- Closes the underside of a quadcopter's motor pod and stands it on the ground.
- Datum: propeller axis, x away from the body, z = 0 at the pod's lower rim, in mm. The ground is at z = -22.5.
- The rim runs from x = -17.3 to 12.3, is about 25 wide and has a wall of 0.97.
- Screw bosses for 1.4 tapping screws at x = 12.9 and -17.9, on the centreline, flush with the rim.
- Gears and shaft ends turn inside the pod from z = 1.7 up.
- The motor stands at x = -9.65 and needs air from below.
- Landing: 8 N straight up. Knock: 5 N sideways at the ground.
- Two per aircraft, 200,000 a year.

Cover and leg can be one ABS moulding, since both lie on the same opening direction. The plate is 1.1 mm thick and follows the rim. Four tabs, 1.2 mm high, locate it inside the wall and stay below the gears.

The leg is a hollow taper, open at the top, so the mould's core leaves upward and the wall stays near 1 mm. It is 14.5 x 11 mm at the plate and 8 x 6 mm at the sole. A 5 N knock at the ground gives 5 x 21.4 = 107 N·mm at the plate, where the section modulus is about 140 mm³. That is 0.8 MPa, little for ABS.

The two screws sit outside the rim, where a driver reaches them past the leg. Three slots, 9 x 1.4 mm, let air up to the motor.

CAD program (FreeCAD, mm):

```python
"""Front foot. Longer than the rear foot by the front arms' rise, so that the body stands level.

Drawn 17.5 higher than the brief's datum: the pod's rim is at z = 17.5, the ground at z = -5."""

import math
import FreeCAD as App
import Part
from FreeCAD import Vector

WALL = 1.0
SMALL_CLEAR = 1.6
SMALL_BOSS = 3.0
FRONT_RISE = 5
POD_R, POD_BACK, POD_BOTTOM, POD_WALL = 12.5, 17.5, 17.5, 1.15
POD = [(POD_R, 17.9, 11.8), (-POD_BACK, 6.7, 1.8)]
FOOT_SCREWS = (POD_R + 0.4, -POD_BACK - 0.4)
FOOT_PLATE, FOOT_ROOT, FOOT_SOLE = 1.1, (-3.5, 11, 5.5), (-2.2, 5.8, 3)  # from x, to x, half width
MODULE = 0.3
PINION_TEETH = 10
GEAR_TEETH = 54
CENTRES = MODULE * (PINION_TEETH + GEAR_TEETH) / 2 + 0.05


def rect(x0, x1, y0, y1, r):
    return [(x0, y0, r), (x1, y0, r), (x1, y1, r), (x0, y1, r)]


def outline(corners, z, inset=0.0):
    """The closed line through rounded corners, counter-clockwise, moved in by inset, at height z."""
    points = [Vector(x, y, 0) for x, y, r in corners]
    ways = [(q - p).normalize() for p, q in zip(points, [*points[1:], points[0]])]
    bends = []
    for k, (point, corner) in enumerate(zip(points, corners)):
        a, b = ways[k - 1], ways[k]
        turn = a.getAngle(b)
        point = point + Vector(-a.y - b.y, a.x + b.x, 0) * (inset / (1 + a.dot(b)))
        r = max(corner[2] - inset, 0.2)
        run, rise = r * math.tan(turn / 2), r / math.cos(turn / 2) - r
        bend = [point - a * run, point + (b - a).normalize() * rise, point + b * run]
        bends.append([Vector(p.x, p.y, z) for p in bend])
    edges = []
    for bend, after in zip(bends, [*bends[1:], bends[0]]):
        edges.append(Part.Arc(*bend).toShape())
        edges.append(Part.LineSegment(bend[-1], after[0]).toShape())
    return Part.Wire(edges)


POD_PLAN = [*POD, *[(x, -y, r) for x, y, r in POD[::-1]]]


def leg(length, wall):
    """The tapered leg under a pod, or the room in it."""
    sections = []
    for z in (POD_BOTTOM - 0.5 + 1.5 * wall, POD_BOTTOM - length + wall):
        down = (POD_BOTTOM - z) / length
        x0, x1, half = (root + (sole - root) * down for root, sole in zip(FOOT_ROOT, FOOT_SOLE))
        sections.append(outline(rect(x0, x1, -half, half, 1.6), z, 1.04 * wall))
    return Part.makeLoft(sections, True, True)


def slot(x, length, width, z, height):
    """A round-ended slot along y, centred on (x, 0)."""
    r = width / 2
    y = length / 2 - r
    a, b = Vector(x + r, y, z), Vector(x - r, y, z)
    c, d = Vector(x - r, -y, z), Vector(x + r, -y, z)
    wire = Part.Wire([
        Part.Arc(a, Vector(x, y + r, z), b).toShape(),
        Part.LineSegment(b, c).toShape(),
        Part.Arc(c, Vector(x, -y - r, z), d).toShape(),
        Part.LineSegment(d, a).toShape(),
    ])
    return Part.Face(wire).extrude(Vector(0, 0, height))


length = POD_BOTTOM + FRONT_RISE

under = POD_BOTTOM - FOOT_PLATE
levels = [(POD_BOTTOM, 0.18), (under + 0.4, 0.2), (under, 0.6)]
plate = Part.makeLoft([outline(POD_PLAN, z, inset) for z, inset in levels], True, True)
part = plate.fuse(leg(length, 0)).removeSplitter()
part = part.cut(leg(length, WALL))

added = []
for angle in (60, -60, 110, -110):  # tabs that locate it in the pod
    tab = Part.makeBox(1, 2.4, 1.7, Vector(POD_R - POD_WALL - 1.15, -1.2, POD_BOTTOM - 0.5))
    added.append(tab.rotated(Vector(0, 0, 0), Vector(0, 0, 1), angle))
for x in FOOT_SCREWS:
    added.append(Part.makeCylinder((SMALL_BOSS + 0.6) / 2, FOOT_PLATE, Vector(x, 0, under)))
part = part.multiFuse(added).removeSplitter()

holes = [Part.makeCylinder(SMALL_CLEAR / 2, FOOT_PLATE, Vector(x, 0, under)) for x in FOOT_SCREWS]
for dx in (-3, 0, 3):
    holes.append(slot(-CENTRES + 1 + dx, 9, 1.4, under, FOOT_PLATE))  # air for the motor
part = part.cut(holes)

result = part.removeSplitter()
Part.show(result)
```
